This lid closes the rear of a sheet-metal box round a touch panel, and comes off when the wiring needs attention. The box is 237 x 165 inside and 40 deep; measure from the middle of its front. M3 screws come in through its top and bottom walls, 1.5 thick, at 90 each side and 31 back.

At the left end a 4 mm plate, 150 tall, stands inside the box and reaches 36 back; its front part, up to 22 back, is the full 165 tall. The panel's clips and their screws end 32 back. A 13 mm cable conduit enters from behind, 65 left and 58 down, through a rubber grommet that needs a 20.5 hole. The lid carries no load except a tug on the conduit. It is used indoors, is seen from behind, and 200 are needed a year.

The screws come from above and below, so the lid needs a flange on those two sides only. That makes it a shallow channel with two bends, cut from 1.5 mm DC01, folded and powder-coated.

It is 236 long, with 0.5 free at each end, and 164.4 over the flanges, 0.3 a side less than the box. A lid of the full 165 would lie against the box's walls, but that leaves no room for paint: two coats on the lid and two in the box, about 0.08 each, make it 0.3 too tall to slide in. At 164.4 some 0.14 a side is left after coating, which the screws can draw up. The flanges are 15 high, which puts the screws 9 from the rear face. They pass above and below the 150 mm part of the plate and end 25 back, 3 behind its full-height part. The lid's inner face is 38.5 back, 2.5 behind that plate and well clear of the clips.

A sheet of 1.5 mm holds only three M3 threads, so each flange has two 4.2 mm holes for clinch nuts. Nobody has to hold a nut inside a closed box. The 20.5 hole for the grommet is cut with the outline.

CAD program (CadQuery, mm):

```python
"""Screen back."""

import cadquery as cq

CLINCH = {3: (4.2, 6.3, 1.5), 4: (5.4, 7.9, 2)}  # self-clinching nuts: hole, body, height

SHEET = 1.5
HOUSING = (240, 168, 40)
COAT_ROOM = 0.3  # between each flange and the box's wall, for the powder coat on both
BACK_SCREWS = [(x, 9 - HOUSING[2]) for x in (-90, 90)]  # x and z, the same in both flanges
SCREEN_GLAND = (-65, -58)

x, y, depth = HOUSING[0] / 2 - SHEET - 0.5, HOUSING[1] / 2 - SHEET - COAT_ROOM, HOUSING[2]

# Sheet bent to an inside radius of its thickness
inside = (
    cq.Workplane("XY", origin=(0, 0, SHEET - depth))
    .box(2 * x, 2 * (y - SHEET), 15 - SHEET, centered=(True, True, False))
    .edges("|X and <Z")
    .fillet(SHEET)
)
back = (
    cq.Workplane("XY", origin=(0, 0, -depth))
    .box(2 * x, 2 * y, 15, centered=(True, True, False))
    .edges("|X and <Z")
    .fillet(2 * SHEET)
    .cut(inside)
)

screw_holes = cq.Workplane("XZ").pushPoints(BACK_SCREWS).circle(CLINCH[3][0] / 2).extrude(HOUSING[1] / 2, both=True)
gland_hole = cq.Workplane("XY", origin=(0, 0, -depth)).center(*SCREEN_GLAND).circle(20.5 / 2).extrude(SHEET)

result = back.cut(screw_holes).cut(gland_hole)
```
